This is the side wall of a toy excavator's bucket, which scoops 30 g of dried chickpeas from a table. Two are used per kit, 3,000 a year.

Five cross boards, 3 mm thick and 44 mm long between the sides, form the shell. Each has a tab 7 × 3 mm at each end. With the shell's centre as datum, y towards the arm and the mouth towards −x:
- four tabs lie on a 27 mm radius, at 90°, 42°, −6° and −54°, each square to its radius;
- the digging lip's tab is at x −11, y −28.9, parallel to x, and its front edge is at x −27.

At a stalled control the bucket can press on the table with about 17 N. The arm's brackets sit on the board at 90° and need no room here.

The shell's inner faces lie 25.5 mm from the centre. Half a cylinder of that radius, 44 mm wide, holds 45 cm³, and 30 g of chickpeas needs about 38 cm³. The side only has to close that shape and carry the tabs.

Its belly is an arc of 31 mm radius, which leaves just over 2 mm of board outside the slots. The arc runs on smoothly to a tip that, once rounded, lies about 1.4 mm ahead of the lip, so the sides enter the load first. The mouth is a shallow curve with a rise of 5 mm. Its two corners are rounded to 1 mm, because a sharp point of board crumbles.

The slots are 7.2 × 3.05 mm, for PVA joints. A plain 6 mm hole lies near the belly, too small for a chickpea to pass.

It is laser-cut from 3 mm MDF: curves and slots cost nothing extra there, and both sides are the same piece.

The part in FreeCAD (millimetres):

```python
"""Bucket side."""

import FreeCAD as App
import Part
from FreeCAD import Vector
from math import cos, radians, sin, tan

T = 3
SLOT_PLAY, SLOT_END_PLAY = 0.05, 0.2  # across the board, set with a test comb for each batch; along the slot
PLAIN_HOLE = 6
SHELL_R = 27
SLAT_TURN = 48
SLATS = 4
SIDE_R, SIDE_ARC_END, MOUTH_BACK_X, MOUTH_TIP, MOUTH_SAG, SIDE_CORNER = 31, -75, -13, (-29, -31), 5, 1
LIP_TAB_X = -11
SLAT_TAB = 7
BUCKET_HOLE = (19, 1)


def polar(radius, angle):
    return Vector(radius * cos(radians(angle)), radius * sin(radians(angle)), 0)


SLAT_PLACES = [(polar(SHELL_R, 90 - k * SLAT_TURN), -k * SLAT_TURN) for k in range(SLATS)]
LIP_ROOT = polar(SHELL_R / cos(radians(SLAT_TURN / 2)), 90 - (SLATS - 0.5) * SLAT_TURN)
LIP_TAB = Vector(LIP_TAB_X, LIP_ROOT.y, 0)


def slots(length, places):
    """Slots for tabs of that length, each at a (point, angle)."""
    size_x, size_y = length + SLOT_END_PLAY, T + SLOT_PLAY
    cutters = []
    for point, angle in places:
        slot = Part.makeBox(size_x, size_y, T, Vector(-size_x / 2, -size_y / 2, -T / 2))
        slot.rotate(Vector(0, 0, 0), Vector(0, 0, 1), angle)
        slot.translate(point)
        cutters.append(slot)
    return cutters


def sagitta_arc(start, end, sagitta):
    """Arc that bulges to the left of its chord, or to the right if sagitta is negative."""
    chord = end - start
    middle = (start + end) * 0.5 + Vector(-chord.y, chord.x, 0) * (sagitta / chord.Length)
    return Part.Arc(start, middle, end).toShape()


back, bend = Vector(MOUTH_BACK_X, SIDE_R, 0), polar(SIDE_R, SIDE_ARC_END)
top, tip = Vector(0, SIDE_R, 0), Vector(*MOUTH_TIP, 0)

# The arc to the tip leaves the belly along its tangent
chord = tip - bend
turn = polar(1, SIDE_ARC_END - 90).getAngle(chord)
bend_sag = chord.Length / 2 * tan(turn / 2)

outline = Part.Wire([
    Part.LineSegment(back, top).toShape(),
    Part.Arc(top, polar(SIDE_R, (90 + SIDE_ARC_END) / 2), bend).toShape(),
    sagitta_arc(bend, tip, bend_sag),
    sagitta_arc(tip, back, -MOUTH_SAG),
])
outline.translate(Vector(0, 0, -T / 2))
side = Part.Face(outline).extrude(Vector(0, 0, T))

# Round the two corners of the mouth
upright = [e for e in side.Edges if abs(e.CenterOfMass.z) < 0.001]
corners = sorted(upright, key=lambda e: e.CenterOfMass.x)[:2]
side = side.makeFillet(SIDE_CORNER, corners)

hole = Part.makeCylinder(PLAIN_HOLE / 2, T, Vector(*BUCKET_HOLE, -T / 2))
side = side.cut(slots(SLAT_TAB, [*SLAT_PLACES, (LIP_TAB, 0)]) + [hole])

result = side
Part.show(result)
```
